- Fills the gap between the left ear of a prosthetic shin and the turning knee head, hides the ear's inner face, and holds the knee's angle sensor.
- Datum: the knee axis at mid-knee; x counts outward to the left, y forward, z up.
- Ear: round, 21 mm radius; its inner face lies at x = 30.8 on the axis and slopes 1.5°, nearer the middle in front.
- An axle carrier of 25 mm diameter passes through on the axis.
- A ring magnet of 34 mm outside diameter turns with the head; its face is at x = 23.5 and must not rub.
- Sensor: 3 × 12 × 10 mm, centred at y = 0, z = -20, flat side to the magnet. Its lead leaves forward and down.
- Behind, the liner meets the calf cover's rim, from y = -18, z = -46 to y = -45, z = -78. The cover's inner face lies at x = 44 at the first point and 39 at the second.
- No load beyond a finger's push. Rain and sweat. 1,000 a year.

The sensor has to read the magnet through this part, so it is plastic: PA6 with 30% glass, stiff in a thin wall, injection moulded.

The inner face stands at x = 24.6, which leaves 1.1 mm to the turning magnet. The wall is 1.8 mm, so the sensor behind it is 2.9 mm from the magnet's face.

The liner is a shallow tray about 6 mm deep, open toward the ear. That opening takes the sensor and lets the mould draw, with 1° of draft. The tray's edge is cut to the ear's 1.5° slope, so it beds flat in the glue. Its rim is left open below and in front for the lead.

A collar about 2 mm thick surrounds the axle carrier, with a hole of just over 25 mm. The outline follows the ear's 21 mm round, then runs back in a tail along the cover's rim. As drawn, the tail misses the cover that it should meet: its edge ends at x = 31 to 32, and a slot stays open beside it, 12 mm wide at the top and 7 mm at the tail's end. To close it, the tail's rear wall must run on outward, to 0.5 mm short of the cover's inner face. That wall stands along the mould's draw, so it still comes out.

CAD program (FreeCAD, mm):

```python
"""Left ear liner.

Here x counts to the right, so the part lies at negative x: it is drawn as the right liner, then mirrored.
"""

import math
import FreeCAD as App
import Part
from FreeCAD import Vector

INSERT_D = 25
FRAME_L = 288
SEAM_Y = -22  # where the shin's frame and calf cover meet, at the knee axis; this seam runs straight to y = 0 at FRAME_L below
EAR_R = 21
EAR_X = 31.5
CAST_DRAFT = 1.5
RIM_Z, RIM_SLOPE = -46, 50  # the cover's upper edge, where it meets the seam
LINER_X, LINER_WALL, LINER_WAIST, LINER_TAIL, LINER_DRAFT = 24.6, 1.8, -17, -45, 1
SENSOR_Z = -20


def seam_y(z):
    return SEAM_Y * (1 + z / FRAME_L)


EAR_SLOPE = math.tan(math.radians(CAST_DRAFT))


def ear_face_x(y):
    return EAR_X - (y - SEAM_Y + 4) * EAR_SLOPE


def rim_z(y):
    return RIM_Z + (y - seam_y(RIM_Z)) * math.tan(math.radians(RIM_SLOPE))


def ear_liner_plan(x, grow, opening=None):
    """The liner in y and z: the ear's round, and a tail that follows the cover's rim.

    The outline is offset outward by grow. An opening (y0, y1, z0, z1) is joined to it below and in front.
    """
    slope = math.radians(RIM_SLOPE)
    r = EAR_R + grow
    front = EAR_R - 2 + grow
    waist = LINER_WAIST - grow
    tail = LINER_TAIL - grow
    bottom = rim_z(LINER_TAIL) - 2

    # the straight lower edge, from the tail up to the front
    lower_slope = (-30 - bottom) / (EAR_R - 2 + 24)
    lower_z = -30 - grow * math.hypot(1, lower_slope)

    def lower_edge(y):
        return (y, lower_z + (y - EAR_R + 2) * lower_slope)

    # the fillet between waist and rim
    fillet_r = 20 - grow
    fillet_y = LINER_WAIST - 20
    fillet_z = rim_z(fillet_y) + 2 + 20 / math.cos(slope)

    def on_fillet(angle):
        return (fillet_y + fillet_r * math.cos(angle), fillet_z + fillet_r * math.sin(angle))

    def point(p):
        return Vector(x, p[0], p[1])

    round_start = (front, -math.sqrt(r**2 - front**2))
    round_end = (waist, -math.sqrt(r**2 - waist**2))
    fillet_start, fillet_end = on_fillet(0), on_fillet(slope - math.pi / 2)

    points = [
        fillet_end,
        (tail, rim_z(tail) + 2 + grow / math.cos(slope)),
        (tail, bottom - grow),
        (EAR_R - 2 + (bottom - grow - lower_z) / lower_slope, bottom - grow),
    ]
    if opening:
        y0, y1, z0, z1 = opening
        points += [lower_edge(y0), (y0, z0), (y1, z0), (y1, z1), (front, z1)]
    else:
        points.append(lower_edge(front))
    points.append(round_start)

    edges = [
        Part.Arc(point(round_start), Vector(x, 0, r), point(round_end)).toShape(),
        Part.LineSegment(point(round_end), point(fillet_start)).toShape(),
        Part.Arc(point(fillet_start), point(on_fillet((slope - math.pi / 2) / 2)), point(fillet_end)).toShape(),
    ]
    for a, b in zip(points, points[1:]):
        edges.append(Part.LineSegment(point(a), point(b)).toShape())
    return Part.Wire(edges)


def liner_back():
    """The space on the liner's side of the ear's face."""
    def back_x(y):
        return ear_face_x(y) - 0.05

    profile = Part.makePolygon([
        Vector(0, -60, -100),
        Vector(back_x(-60), -60, -100),
        Vector(back_x(40), 40, -100),
        Vector(0, 40, -100),
        Vector(0, -60, -100),
    ])
    return Part.Face(profile).extrude(Vector(0, 0, 200))


def ear_liner_parts():
    """The right liner's body, and the hollow that opens toward the ear."""
    spread = 10 * math.tan(math.radians(LINER_DRAFT))
    whole = Part.makeLoft([ear_liner_plan(LINER_X, 0), ear_liner_plan(LINER_X + 10, spread)], True, True)
    whole = whole.common(liner_back())

    sections = []
    for height, grow in ((0, 0), (10, spread)):
        opening = (-13 - grow, 2 * EAR_R + grow, -85 - grow, SENSOR_Z + 3 + grow)  # open below and in front, for the sensor's lead
        sections.append(ear_liner_plan(LINER_X + LINER_WALL + height, grow - LINER_WALL, opening))
    hollow = Part.makeLoft(sections, True, True)
    hollow = hollow.cut(Part.makeCone(INSERT_D / 2 + LINER_WALL + 0.5, INSERT_D / 2 + LINER_WALL + 0.2, 12, Vector(LINER_X, 0, 0), Vector(1, 0, 0)))
    return whole, hollow


def liner_eye():
    return Part.makeCone(INSERT_D / 2 + 0.15, INSERT_D / 2 + 0.35, 12, Vector(LINER_X - 1, 0, 0), Vector(1, 0, 0))


side = -1

whole, hollow = ear_liner_parts()
liner = whole.cut(hollow).cut(liner_eye())
if side < 0:
    liner = liner.mirror(Vector(0, 0, 0), Vector(1, 0, 0))

result = liner
Part.show(result)
```
